- Hangs a laser scanner under the end of a carrier, to find people in its way, also one lying down (200 mm high).
- It fixes to a flat steel floor, 10 mm thick and tapped M8 for its screws, whose underside is 285 mm above the ground with the body up. The body sinks by 75 mm.
- The scanner is 100 x 100 x 70 mm and weighs 0.7 kg. It hangs from its top face by two ears, 148 mm over all, with M6 screws 62 mm either side of its middle. Its scanning plane is 52 mm below that face.
- Its cables leave at the back and rise through the floor 120 mm behind its middle.
- Screws can be reached only from below.
- Knocks from floor debris, splashing water.
- 40 a year.

Screwed straight to the floor, the scanner would look 285 - 52 = 233 mm above the ground and miss a person lying down. A drop of 60 mm brings the plane to 173 mm, and to 98 with the body lowered, so it always lies under 200.

The bracket is a hat section of 6 mm S235, laser-cut and folded. It has no welds, and its two upright legs stand edge-on to knocks from lengthwise travel. It is 200 mm wide. After the bends that leaves 172 mm of flat for the 148 mm ears. Its 100 mm length matches the scanner, so the cables behind it rise freely.

Nuts above the plate would have to be held from the side, so the two M6 holes are tapped in it. Lips of 70 mm carry four 10 mm holes, well outside the legs, where a key reaches them from below.

The model, in CadQuery:

```python
"""End hanger. It holds a scanner under a bay's floor."""

import cadquery as cq

END_Z = 285
RIB_T = 15
EDGE_BREAK = 0.4  # ground off the cut edges that a hand meets, before painting
BELLY_Z = 355
TRAY_T = 6
TRAY_R = 8
TRAY_LIP = 70
SCANNER = (100, 100, 70)
SCANNER_Z = 225
HANGER_W, HANGER_L, HANGER_SCREWS = 200, 100, [(x, y) for x in (-25, 25) for y in (-147, 147)]
EAR = 12


def ears(size, at):
    return [(at[0], at[1] + end * (size[0] / 2 + EAR)) for end in (-1, 1)]


SCANNER_EARS = ears(SCANNER, (0, 0))

HANGER_H = {"end": END_Z - SCANNER_Z, "side": BELLY_Z - RIB_T - SCANNER_Z}


def hat(length, width, height, lip_screws, lip_hole):
    """A bent hat section along x that hangs by its lips; its underside is z = 0."""
    out, top, t = width / 2, height, TRAY_T
    half = [(out, 0), (out, top - t), (out + TRAY_LIP, top - t), (out + TRAY_LIP, top), (out - t, top), (out - t, t)]
    bent = (
        cq.Workplane("YZ", origin=(-length / 2, 0, 0))
        .polyline(half + [(-y, z) for y, z in reversed(half)])
        .close()
        .extrude(length)
    )
    for corners, radius in (((half[0], half[4]), TRAY_R + t), ((half[1], half[5]), TRAY_R)):
        bent = (
            bent.edges("|X")
            .filter(lambda e: (round(abs(e.Center().y), 3), round(e.Center().z, 3)) in corners)
            .fillet(radius)
        )
    return (
        bent.edges("<X or >X or <Y or >Y")
        .chamfer(EDGE_BREAK)
        .copyWorkplane(cq.Workplane("XY", origin=(0, 0, top)))
        .pushPoints(lip_screws)
        .hole(lip_hole, t)
    )


HANGER_HOLE = 10
which = "end"

bracket = (
    hat(HANGER_L, HANGER_W, HANGER_H[which], HANGER_SCREWS, HANGER_HOLE)
    .copyWorkplane(cq.Workplane("XY", origin=(0, 0, TRAY_T)))
    .pushPoints(SCANNER_EARS)
    .hole(6, TRAY_T)
)

result = bracket
```
